- Joins a servo motor and a reducer inside the barrel of a robot's elbow.
- Datum: the motor's mounting face, z = 0, on the common axis; z points to the reducer.
- Motor: 95 mm pilot, four M8 on 152 mm, 11.5 kg.
- Reducer: seat at z = 60, rim 238 mm, spigot 186 mm reaching back to z = 28, gears of 132 mm reaching on to z = 8. Twelve M10 on 220 mm pass through to the barrel. An O-ring on its seat needs a flat from 190 to 206 mm.
- Barrel: end face at z = 48, 252 mm across; bore 200 mm down to z = 18, then 186 mm.
- The M8 holes lie at the same angles as four of the M10.
- Torque: 3,000 N m peak at the reducer.
- Oil inside; 400 a year.

Everything here is round about one axis, so the part is turned, and its pilots keep motor and reducer in line. In 6061-T6 it weighs about 1.9 kg; steel would put 5.4 kg on the elbow.

The reducer's screws clamp a 12 mm rim between reducer and barrel, at 3,000 / 0.110 / 12 = 2.3 kN of side force per screw. The main torque therefore never passes through the thin sleeve behind the rim.

Inside, the bore steps from 186 to 136 to 95 mm. It clears the reducer's spigot and gears by 2 mm at their ends. The ring round the gears is 26 mm deep, enough for M8 threads of 18 mm in blind holes, so no oil leaks past them.

Outside, 199.9 mm centres in the barrel. Its shoulder stops 1 mm short of the barrel's step, so only the rim seats.

The model, in FreeCAD:

```python
"""Motor flange. Carries motor 3; the bolts of reducer 3 pass through its rim. Z is the way of the motor's shaft."""

import math
import FreeCAD as App
import Part
from FreeCAD import Vector

O, Z = Vector(0, 0, 0), Vector(0, 0, 1)
LEAD_IN = 0.5
PITCH = {3: 0.5, 4: 0.7, 5: 0.8, 6: 1, 8: 1.25, 10: 1.5, 12: 1.75, 16: 2}
CLEAR = {3: 3.4, 4: 4.5, 5: 5.5, 6: 6.6, 8: 9, 10: 11, 12: 13.5, 16: 17.5}
MID_PILOT = 95
MID_BOLTS = (8, 152, 4, 45)  # m, pcd, count, start
BEND_GEAR_RIM, BEND_GEAR_SPIGOT, BEND_GEAR_BACK = 238, 186, 32
BEND_GEAR_CASE_BOLTS = (10, 220, 12, 15)
BEND_TAIL, BEND_TAIL_LENGTH, BEND_TAIL_ROOM = 132, 20, 2  # the crank gears of reducer 3 stand out behind its case, in a recess of the motor flange
JOINT_SEAT = -130  # the reducer's seat; this level and those below count against z, with the motor's face at -70
BARREL_FACE = -118
MOTOR_3_SEAT = -70
MOTOR_CUP, CUP_STEP, CUP_NOSE = 200, -88, 186  # the motor flange's seat in the barrel, where it ends, and the bore beyond it


def circle_of(bolts, height=0):
    """The places of a ring of screws."""
    m, pcd, count, start = bolts
    turns = [math.radians(start + 360 * k / count) for k in range(count)]
    return [Vector(pcd / 2 * math.cos(t), pcd / 2 * math.sin(t), height) for t in turns]


def drill(shape, points, d, depth):
    """Drills upwards from each point."""
    return shape.cut([Part.makeCylinder(d / 2, depth, p, Z) for p in points])


def tap(shape, points, m, depth):
    """Tapped holes."""
    core = depth + 2 * PITCH[m]
    shape = drill(shape, points, m, depth)
    return drill(shape, points, m - PITCH[m], core)


def stepped(start, *steps):
    """A turned contour from steps (diameter, end)."""
    points = []
    for diameter, end in steps:
        points += [(diameter, start), (diameter, end)]
        start = end
    return points


def turned(outside, inside, edge=LEAD_IN):
    """Revolves the ring between two contours, with every square outer corner broken."""
    loop = [Vector(d / 2, 0, z) for d, z in outside + inside[::-1]]
    points = []
    for k, here in enumerate(loop):
        back, ahead = loop[k - 1] - here, loop[(k + 1) % len(loop)] - here
        room = min(back.Length, ahead.Length)
        back.normalize()
        ahead.normalize()
        if back.cross(ahead).y > 0.999 and room > 2 * edge:
            points += [here + back * edge, here + ahead * edge]
        else:
            points.append(here)
    profile = Part.Face(Part.makePolygon(points + points[:1]))
    return profile.revolve(O, Z, 360)


rim, top = MOTOR_3_SEAT - BARREL_FACE, MOTOR_3_SEAT - JOINT_SEAT
step, back = MOTOR_3_SEAT - CUP_STEP + 1, top - BEND_GEAR_BACK
flange = turned(
    stepped(0, (CUP_NOSE - 2, step), (MOTOR_CUP - 0.1, rim), (BEND_GEAR_RIM + 4, top)),
    stepped(0, (MID_PILOT, back - BEND_TAIL_LENGTH - BEND_TAIL_ROOM), (BEND_TAIL + 2 * BEND_TAIL_ROOM, back - BEND_TAIL_ROOM), (BEND_GEAR_SPIGOT, top)))
flange = drill(flange, circle_of(BEND_GEAR_CASE_BOLTS, rim), CLEAR[10], top - rim)
flange = tap(flange, circle_of(MID_BOLTS), MID_BOLTS[0], 18)

result = flange
Part.show(result)
```
